Above each wheel of a rail-mounted forging manipulator, the girder needs a seat that takes the wheel's load from two bearing housings into the girder's side walls. We need 24 a year.

Take the wheel's centre as datum. The walls are 20 mm plates whose inner faces stand 265 mm to each side. Each housing has a flat top, 580 mm long along the rail and 80 mm wide, centred 150 mm to one side. Its M24 x 100 screws come up from below through 60 mm ears, 240 mm ahead of and behind the datum. The girder's top plate lies over the seat, and the housings' height will follow your thickness.

A front wheel presses up with 325 kN, half through each housing. Scale and shock are normal.

The seat is a short, wide beam between two walls, pushed up at two places. I cut it from S355 plate and weld it to both walls, so it fills the 530 mm between them.

Each housing brings 162.5 kN, 115 mm from the nearer wall, which bends the plate with 18.7 kN m. At 640 mm long and 50 mm thick, less two 24 mm holes, it sees about 76 MPa. The length covers the 580 mm housing tops with 30 mm to spare at each end.

The thickness also serves the screws. They reach 40 mm past the ears, so the threads are well filled and the tips stay inside the plate. The four M24 holes are drilled and tapped after welding, so that weld shrinkage does not move them.

The model, in CadQuery:

```python
"""Wheel seat. The origin is the middle of the plate, straight above the wheel's centre; x runs along the rail."""

import cadquery as cq

HALF_WIDTH = 1800
WEB_T = 20
LIP = 15
GIRDER_WIDTH = 600
OUTER_Y, INNER_Y = HALF_WIDTH - LIP - WEB_T / 2, HALF_WIDTH - GIRDER_WIDTH + LIP + WEB_T / 2
BETWEEN_WEBS = OUTER_Y - INNER_Y - WEB_T
WHEEL_HUB = 220
BOX_T = 80
SEAT_T = 50
BOX_BOLT_X = 240
BOX_Y = (WHEEL_HUB + BOX_T) / 2

result = (
    cq.Workplane("XY")
    .box(2 * BOX_BOLT_X + 160, BETWEEN_WEBS, SEAT_T)
    .faces(">Z")
    .workplane()
    .rarray(2 * BOX_BOLT_X, 2 * BOX_Y, 2, 2)
    .hole(24)
)
```
